- Turned by a knob, it raises and lowers a welding gun over 165 mm, and must stay where it's left.
- Rack: module 1, 20°, 8 mm wide, made of laminate. Its pitch line is 8.5 mm from the pinion's axis.
- Datum: the rack's middle. A 6 mm bore supports the shaft from 7.2 to 16 mm on one side. A brass bush with a 6 mm bore supports it from 5 to 18 mm on the other.
- The chamber between them is 20 mm across.
- A disc-spring stack, 2.2 mm high and pushing with 125 N, fits between the first bore's shoulder and the teeth.
- The knob has a 6 mm bore 8.5 mm deep, starting 18.5 mm out on the bush's side.
- Hand torque up to 1 N m. The gun weighs 8 N, and about 25 N of drag is wanted.

A pitch radius of 8.5 mm at module 1 means 17 teeth and a 19 mm tip circle, which turns freely in the 20 mm chamber. One turn moves the gun 53 mm, so the full height takes about three.

Gear and shaft are one piece, turned from C45 bar and hobbed. At this size a separate gear would need a key or pin in a 6 mm shaft.

The teeth are 10 mm wide, 1 mm past the rack on each side. Their end faces also serve as friction faces: the springs press one, and the other bears on the brass bush. At a friction of 0.15 this gives about 125 × 0.15 × 12 / 8.5 = 26 N at the gun, three times its weight.

Both journals are 5.96 mm. The longer one reaches 27 mm out, to the bottom of the knob's bore. At 1 N m the teeth see 118 N, about 50 MPa.

The part in CadQuery (millimetres):

```python
"""Height pinion."""

import math
import cadquery as cq

LEAD_IN = 0.4  # chamfer at bores and shaft ends
SLIP = 0.04
PRESSURE_ANGLE, BACKLASH = 20, 0.1
WEAVE_MODULE = 1
HOLDER_REAR = (-16, 18, 42)
HEIGHT_TEETH = 17
HEIGHT_W = 10
HEIGHT_JOURNAL = 6


def gear_outline(plane, module, teeth):
    """An involute spur gear with a tooth on +x."""
    pitch = module * teeth / 2
    base, tip, root = pitch * math.cos(math.radians(PRESSURE_ANGLE)), pitch + module, pitch - 1.25 * module
    involute = lambda r: math.tan(a := math.acos(base / r)) - a
    half = lambda r: (math.pi * module - BACKLASH) / 4 / pitch + involute(pitch) - involute(r)
    point = lambda r, a: (r * math.cos(a), r * math.sin(a))
    middle = (base + tip) / 2
    outline = plane.moveTo(*point(root, -half(base)))
    for k in range(teeth):
        a, b = 2 * math.pi * k / teeth, 2 * math.pi * (k + 1) / teeth
        outline = (
            outline.lineTo(*point(base, a - half(base)))
            .threePointArc(point(middle, a - half(middle)), point(tip, a - half(tip)))
            .threePointArc(point(tip, a), point(tip, a + half(tip)))
            .threePointArc(point(middle, a + half(middle)), point(base, a + half(base)))
            .lineTo(*point(root, a + half(base)))
            .threePointArc(point(root, (a + b) / 2), point(root, b - half(base)))
        )
    return outline.close()


start, end = HOLDER_REAR[0] + 1, HOLDER_REAR[1] + 9

shaft = (
    cq.Workplane("XY", origin=(0, 0, start))
    .circle((HEIGHT_JOURNAL - SLIP) / 2)
    .extrude(end - start)
    .faces("<Z or >Z")
    .edges()
    .chamfer(LEAD_IN)
)
gear = gear_outline(cq.Workplane("XY", origin=(0, 0, -HEIGHT_W / 2)), WEAVE_MODULE, HEIGHT_TEETH).extrude(HEIGHT_W)

result = shaft.union(gear)
```
